Inner half of a drone arm's folding joint; 240 a year, outdoors. x runs outward along the arm from the fold plane.

- Inboard: a 30 mm tube ends at x = -14, to be bonded and pegged.
- Fold pin: 6 mm, vertical, at x = 0, 27 mm beside the axis. It carries a 14 mm lug between two 1.5 mm washers, whose flats, 7.45 mm from the pin's axis, must keep them from turning. A heel on the lug must meet a stop 7.5 mm from that axis at 91 degrees. Springs press on the washers with 1,300 N through a 10 mm bush from above.
- Outer half: a 30 mm nose from x = 0 to 29.5. Opposite the pin it carries a 6 mm wide key with round ends, x = 11.5 to 27.5, standing to 17.3 mm from the axis. The nose swings 91 degrees toward the pin's side.
- A hand-turned sleeve with a 4 degree cone, radius 18.9 mm at x = 11, must clamp both halves.
- A plug of 15.5 x 8.2 mm passes through. Its leads, in an 11 mm sleeve, stay in the bore and slide there at each fold.

Lift of 86 N acts at x = 382.

The nose leaves toward the pin, so I can hold it only from the other side. A tongue 28 mm long wraps 170 degrees of it, just under half, and lets it swing out. The tongue's outside tapers at 4 degrees to match the sleeve, and its wall thins from 4 to 2.7 mm.

A 6.04 mm slot, open at the tip, takes the key. The lift's moment is 86 x 0.382 = 33 N m. If the key alone balanced it against the pin, it would carry 33 / 0.0195 = 1.7 kN, or 74 MPa on the 10 mm straight part of its flank.

The fork gap is 17.2 mm for a 17 mm stack, with cheeks of 6.3 and 6.5 mm. Its floor, 7.5 mm from the pin's axis, holds the washers' flats and stops the heel. The upper cheek is bored 10 mm for the bush. The tube socket is 36 mm deep and bored 30.1 mm, with four M3 threads for pegs. A 20 mm bore passes the plug. The leads slide over its edges at x = -14 and x = 0 and would chafe on sharp ones, so both have a 0.8 mm chamfer.

I mill it from a 6061 block and hard anodise it, since tongue and sleeve rub.

CAD program (FreeCAD, mm):

```python
"""Fixed knuckle. Socket for the inner arm, fork for the pin, and the tapered tongue that the lock sleeve wedges onto the nose and its key."""

import FreeCAD as App
import Part
from FreeCAD import Vector
from math import radians, sqrt, tan

LEAD_IN = 0.5
PIN_Y = 27
PIN_D = 6
BARREL_D, BARREL_L, BARREL_BORE, HEAD_D, HEAD_L, CABLE_BORE, BARREL_PEG_X = 36, 36, 30.1, 38, 14, 20, (-40, -22)
FORK_H, FORK_R, FORK_CORNER = 30, 7.5, 6
LUG_H = 14
FOLD_WASHER_T = 1.5
FORK_PLAY = 0.2
THRUST_BUSH_D = 10
TONGUE_L, TONGUE_ARC, NOSE_D, NOSE_PLAY, MOUTH_CHAMFER = 28, 170, 30, 0.04, 0.8
WEDGE_FROM = 9
WEDGE_ANGLE = 4
KEY_L = 16
KEY_X = 19.5
KEY_SLOT_W = 6.04
KEY_SLOT_FROM = KEY_X - KEY_L / 2 - 0.5
X, Y, Z = Vector(1, 0, 0), Vector(0, 1, 0), Vector(0, 0, 1)

FORK_FLOOR, LUG_STACK = PIN_Y - FORK_R, LUG_H + 2 * FOLD_WASHER_T
FORK_GAP = LUG_STACK + FORK_PLAY


def wedge_r(x):
    """The radius of the cone on which tongue and sleeve meet."""
    return HEAD_D / 2 - (x - WEDGE_FROM) * tan(radians(WEDGE_ANGLE))


def cable_mouths(knuckle, *places):
    """The edges of the cable bore at these x."""
    return [e for e in knuckle.Edges if isinstance(e.Curve, Part.Circle) and abs(e.Curve.Radius - CABLE_BORE / 2) < 0.01 and round(e.Curve.Center.x) in places]


def head_profile(x, fillet):
    """The round head with its flat-sided neck to the fork, filleted where they meet."""
    r, h = HEAD_D / 2, FORK_H / 2
    y, z = sqrt((r + fillet) ** 2 - (h + fillet) ** 2), h + fillet  # the fillet's centre
    on_round = (y * r / (r + fillet), z * r / (r + fillet))
    on_flat = (y, h)
    centre = Vector(x, y, z)
    towards = Vector(x, (on_round[0] + on_flat[0]) / 2, (on_round[1] + on_flat[1]) / 2) - centre
    middle = centre + towards * (fillet / towards.Length)

    a, b, c = Vector(x, *on_round), Vector(x, *on_flat), Vector(x, FORK_FLOOR, h)
    a2, middle2, b2, c2 = [Vector(p.x, p.y, -p.z) for p in (a, middle, b, c)]
    curves = [
        Part.Arc(a, middle, b),
        Part.LineSegment(b, c),
        Part.LineSegment(c, c2),
        Part.LineSegment(c2, b2),
        Part.Arc(b2, middle2, a2),
        Part.Arc(a2, Vector(x, -r, 0), a),
    ]
    return Part.Face(Part.Wire([curve.toShape() for curve in curves]))


bore = (NOSE_D + NOSE_PLAY) / 2
corners = [(0, bore), (TONGUE_L, bore), (TONGUE_L, wedge_r(TONGUE_L)), (WEDGE_FROM, HEAD_D / 2), (0, HEAD_D / 2)]
section = Part.Face(Part.makePolygon([Vector(x, r, 0) for x, r in corners + corners[:1]]))
section.rotate(Vector(), X, 180 - TONGUE_ARC / 2)
tongue = section.revolve(Vector(), X, TONGUE_ARC)
tongue = tongue.cut(Part.makeBox(TONGUE_L, HEAD_D, KEY_SLOT_W, Vector(KEY_SLOT_FROM, -HEAD_D, -KEY_SLOT_W / 2)))

head = head_profile(-HEAD_L, 8).extrude(X * HEAD_L)

fork = Part.makeBox(HEAD_L + FORK_R, 2 * FORK_R, FORK_H, Vector(-HEAD_L, FORK_FLOOR, -FORK_H / 2))
fork = fork.makeFillet(FORK_CORNER, [e for e in fork.Edges if abs(e.CenterOfMass.z) < 0.01 and e.CenterOfMass.y > PIN_Y + 1])
fork = fork.cut(Part.makeBox(3 * HEAD_L, 3 * FORK_R, FORK_GAP, Vector(-1.5 * HEAD_L, FORK_FLOOR, (FORK_PLAY - FORK_GAP) / 2)))

barrel_end = Vector(-HEAD_L - BARREL_L, 0, 0)
barrel = Part.makeCylinder(BARREL_D / 2, BARREL_L, barrel_end, X)

knuckle = head.multiFuse([fork, tongue, barrel]).removeSplitter()
knuckle = knuckle.cut(Part.makeCylinder(BARREL_BORE / 2, BARREL_L, barrel_end, X))
knuckle = knuckle.cut(Part.makeCylinder(CABLE_BORE / 2, HEAD_L, Vector(-HEAD_L, 0, 0), X)).removeSplitter()

barrel_mouth = [
    e for e in knuckle.Edges
    if isinstance(e.Curve, Part.Circle) and abs(e.Curve.Radius - BARREL_BORE / 2) < 0.01 and abs(e.Curve.Center.x - barrel_end.x) < 0.01
]
knuckle = knuckle.makeChamfer(LEAD_IN, barrel_mouth)
knuckle = knuckle.makeChamfer(MOUTH_CHAMFER, cable_mouths(knuckle, -HEAD_L, 0))  # the leads slide over both

holes = [
    Part.makeCylinder(PIN_D / 2, 2 * FORK_H, Vector(0, PIN_Y, -FORK_H), Z),
    Part.makeCylinder(THRUST_BUSH_D / 2, FORK_H, Vector(0, PIN_Y, 0), Z),
]
holes += [Part.makeCylinder(3 / 2, 2 * BARREL_D, Vector(x, -BARREL_D, 0), Y) for x in BARREL_PEG_X]
for hole in holes:
    knuckle = knuckle.cut(hole)

result = knuckle.removeSplitter()
Part.show(result)
```
